- Task: keep a server rail's end from pulling off its rack post, yet snap in by itself.
- Datums: a fixed seating face and the post hole's centre.
- Posts are up to 2.7 mm thick. Those with 9.5 mm square holes sit on the seating face; those with 7.1 mm round holes sit 7 mm beyond it. Both must be held.
- In a square hole, only one click may be felt.
- Reach beyond the seating face: 15 mm at most.
- Support: a cast ledge 1.6 mm in front of the seating face takes the pull. It begins 4.3 mm outboard of the hole's centre. The way through beside it is 4.4 mm wide.
- Motion: 2.3 mm inboard to release, against a spring that pushes on the inboard edge.
- Pull: 100 N.
- Needed: 800,000 a year, dry room.

Two post positions call for two barbs on one flat shank. Their holding faces are 3 and 10 mm beyond the seating face, which leaves 0.3 mm behind the thickest post.

The inner barb rises to 6.3 mm and overlaps a square hole's edge by 1.55 mm. The outer one stops at 4.7 mm, just inside the square hole's 4.75 mm, so when centred it passes without a click. It still overlaps a round hole by 1.15 mm. The 2.3 mm stroke frees both. Each barb has a ramp that starts inside its hole.

The hook alone does not ensure the single click. Where the outer barb passes a square hole, the rail's 6.8 mm pegs have 1.35 mm of play and the barb clears the edge by only 0.05 mm. If the rail is pushed outboard, it clicks 7 mm too early. A barb low enough to avoid this would not hold a round hole, so the mounting instructions for square holes must have the rail pressed inboard until the pegs' 8.2 mm shoulders meet the post, then centred and pushed home. Held inboard any longer, the shoulders would catch the hole's edge by 0.7 mm. The outer barb is through by then, as its holding face is 3 mm beyond the shoulders' ends and the post at most 2.7 mm thick.

The heel turns outboard and bears on the ledge almost in line with the inner barb, so the pull hardly tips the hook. With 100 N on that barb, the 2.9 x 1.52 mm shank sees about 180 MPa.

C45 steel, blanked in one stroke and hardened to 40 HRC, takes this and resists wear on the ramps. Corners are rounded. Tumbling, zinc plating and baking follow.

The part in CadQuery (millimetres):

```python
"""Latch hook. The seating face is at x = 4.8 and the post hole's centre at z = 0; +x runs into the post, +z outboard."""

import cadquery as cq

POST_T = 3  # room behind a barb for a post of up to 2.7
FIT = 0.1
BLOCK_T = 4.8
PEG_L = 15
SHOULDER_L = 7
POCKET_DEPTH = 3.2
HOOK_T, HOOK_LOW, HOOK_TOP, SHANK_TOP = 1.52, 0.8, 3.3, 3.7
HEEL_X, HEEL_L, HEEL_TOP = POCKET_DEPTH - FIT, 2.3, 6.8  # the heel's face toward the barbs bears on the ledge
SQUARE_BARB, SQUARE_FOOT, SQUARE_RAMP = 6.3, 4, 3  # top, foot of the ramp, its length
ROUND_BARB, ROUND_FOOT, ROUND_RAMP = 4.7, 2.8, 2.3  # when centred, it passes a square hole without a click
BARB_LAND = 0.7


def rounded(corners):
    """Outline through corners (x, y) or (x, y, radius)."""
    points = [c[:2] for c in corners]
    outline = cq.Sketch().polygon(points + points[:1])
    for x, y, r in (c for c in corners if len(c) == 3):
        outline = outline.vertices(cq.selectors.NearestToPointSelector((x, y, 0))).fillet(r).reset()
    return outline


INNER, OUTER, TIP = BLOCK_T + POST_T, BLOCK_T + SHOULDER_L + POST_T, BLOCK_T + PEG_L
INNER_END, OUTER_END = INNER + BARB_LAND + SQUARE_RAMP, OUTER + BARB_LAND + ROUND_RAMP
HOOK_OUTLINE = [(HEEL_X - HEEL_L, HOOK_LOW), (TIP, HOOK_LOW, 0.6), (TIP, ROUND_FOOT, 0.6), (OUTER_END, ROUND_FOOT, 0.6),
                (OUTER + BARB_LAND, ROUND_BARB, 0.6), (OUTER, ROUND_BARB, 0.3), (OUTER, HOOK_TOP, 0.5),
                (INNER_END, HOOK_TOP, 0.5), (INNER_END, SQUARE_FOOT, 0.3),
                (INNER + BARB_LAND, SQUARE_BARB, 0.6), (INNER, SQUARE_BARB, 0.3), (INNER, SHANK_TOP, 0.5),
                (HEEL_X, SHANK_TOP, 0.6), (HEEL_X, HEEL_TOP, 0.6), (HEEL_X - HEEL_L, HEEL_TOP, 0.6)]

hook = cq.Workplane("XZ").placeSketch(rounded(HOOK_OUTLINE)).extrude(HOOK_T / 2, both=True)

result = hook
```
